On a robot's tool, a level pressing plate has to stand 135 mm above the tool's base plate. Design what holds it there.

Datum is the middle of the part's foot, x pointing away from the robot's wrist. Both plates have two 6.6 mm holes for M6 screws at x = 0, 25 mm to either side. The screws are 20 mm long and come from outside; the base plate is 7.9 mm thick, the pressing plate 4.8 mm. The base plate offers a seat from x = -10 to 10 mm. Hose fittings stand 90 mm to either side, so keep within 70 mm.

The pressing plate takes 50 N upward, as far out as x = 100 mm, every 9 s. The part moves with the arm, so weight counts. Indoors, 0 to 50 °C, 2,500 a year.

A single upright between two screwed plates can be a piece of flat bar: 12 x 80 mm aluminium, sawn to 135 mm. No bending or welding can spoil the height, and the two sawn ends are the seats.

The load's moment is 50 N x 100 mm = 5 N m, across the thin side. Even where two cross holes leave 72 mm of width, the section modulus is about 1,700 mm³ and the stress 3 MPa. The top tilts by under 1 mrad, less than 0.1 mm at the load. The 80 mm width carries both screws with 15 mm beyond each.

Both ends are tapped M6, 17 mm deep. A 20 mm screw engages 12 mm at the foot and 15 mm at the top without reaching the bottom. The 12 mm thickness leaves 3 mm of wall beside the threads. Six 4 mm holes through the broad face are spare. They stay clear of the tapped holes.

The model, in CadQuery:

```python
"""Pusher post."""

import cadquery as cq

PITCH = {2.5: 0.45, 3: 0.5, 4: 0.7, 5: 0.8, 6: 1, 8: 1.25, 12: 1.75}
POST_SECTION, POST_HIGH, POST_SCREW_SPAN = (12, 80), 135, 50
POST_HOLE_D, POST_HOLE_ROWS = 4, [(7, 18), (0, 57), (0, 103), (33, 128)]  # spare holes in the post's face: from its middle, from its foot
POST_TAP = 17


def drill_depth(m, thread):
    return thread + 2 * PITCH[m]


def tapped_holes(face, spots, m, thread):
    """Blind threads, with the core hole that runs on under them."""
    return face.pushPoints(spots).cboreHole(round(m - PITCH[m], 2), m, thread, drill_depth(m, thread))


POST_HOLES = sorted({(side * y, z) for y, z in POST_HOLE_ROWS for side in (-1, 1)})

spots = [(0, side * POST_SCREW_SPAN / 2) for side in (-1, 1)]
post = cq.Workplane("XY").box(*POST_SECTION, POST_HIGH, centered=(True, True, False))
for end in ("<Z", ">Z"):
    post = tapped_holes(post.faces(end).workplane(origin=(0, 0, 0)), spots, 6, POST_TAP)
post = post.faces(">X").workplane(origin=(0, 0, 0)).pushPoints(POST_HOLES).hole(POST_HOLE_D)

result = post
```
